A 25 mm gap between a cabinet's top and the glass above it opens into a bay where a robot moves, and it must be closed to a 12 mm test finger over the cabinet's full 730 mm without being noticed. The screen stands on a steel rim with a flat 12 mm wide, and may not touch the glass, which sags a little and slides past when the cabinet is rolled out. Measured from the middle and from the cabinet's top, a slide bar 20 wide crosses the line at 17 to 22 high on one cabinet in four, and keys under the glass, which reach down to 17, pass outside x = ±362.2 as the cabinet rolls. The keys guide the cabinet in from up to 3.2 off centre, but only once the screen is past them; until then it is steered by hand. On the cabinet with the bar, a sensor's housing under the glass, 34 to 46 from the middle, reaches down to 22 and passes over the screen as the cabinet rolls. We need 100 a year, all alike.

It should be invisible and only has to stop a finger, so I cut it from clear 6 mm acrylic sheet, whose laser-cut edges come out polished. Six millimetres stands on the 12 mm flat by itself while the adhesive sets.

The strip is 730 long and 20 high. The glass alone would allow 22, but the sensor's housing reaches down to 22 as well: nothing would be left between them, and the glass sags. At 20 high the strip leaves 2 mm under the housing and 5 mm under the glass, still too little for a finger.

A notch 22 wide in the middle, with its floor at 16, passes the slide bar with 1 mm to spare at the sides and below. Where no bar runs, the opening is 9 mm high, still under the 12 mm finger, so one shape serves all four cabinets. Each end has a notch that starts at x = 355, with its floor at 15. That clears the keys by 2 below, and sideways by 7.2 with the cabinet in line. A notch from x = 361 would clear them by 1.2 in line, but the screen passes the keys before they guide the cabinet, and at 3.2 off centre that notch's wall would strike a key by 2 mm. From x = 355, 4 mm is left even then; the opening is 10 mm high, so it still stops the finger.

The model, in OpenSCAD:

```openscad
// Finger screen. The notch in its middle passes the slide bar (SHUTTER_STEM wide), those at its ends the keys under the glass.

$fn = 96;

TOP_T = 12;
TOP_Z = 755;
UNDER_TOP = TOP_Z - TOP_T;
POST_L = 60;
GLASS_KEY = [12, POST_L, 8];
SCREEN_T = 6;
SCREEN_GAP = 5;  // the sensor's housing takes 3 of it
SCREEN_NOTCH = [10, GLASS_KEY[2] + 2];  // clears the keys with the cabinet 3.2 off centre
SHUTTER_STEM = 20;
TRACK_T = 8;
CAB_W = 730;
CAB_TOP = 718;
HALF = CAB_W / 2;

w = SCREEN_NOTCH[0];
depth = SCREEN_NOTCH[1];
top = UNDER_TOP - CAB_TOP;

// A rectangle centred on x, from z[0] to z[1], with corners of radius r.
module rounded(width, z, r) {
    translate([-width / 2, z[0]])
        offset(r) offset(delta = -r)
            square([width, z[1] - z[0]]);
}

translate([0, SCREEN_T, 0])
    rotate([90, 0, 0])
        linear_extrude(SCREEN_T)
            difference() {
                rounded(CAB_W, [0, top - SCREEN_GAP], r = 2);
                rounded(SHUTTER_STEM + 2, [top - TRACK_T - 1, top], r = 1);
                for (s = [-1, 1])
                    translate([s * HALF, 0])
                        rounded(2 * w, [top - depth, top], r = 1);
            }
```
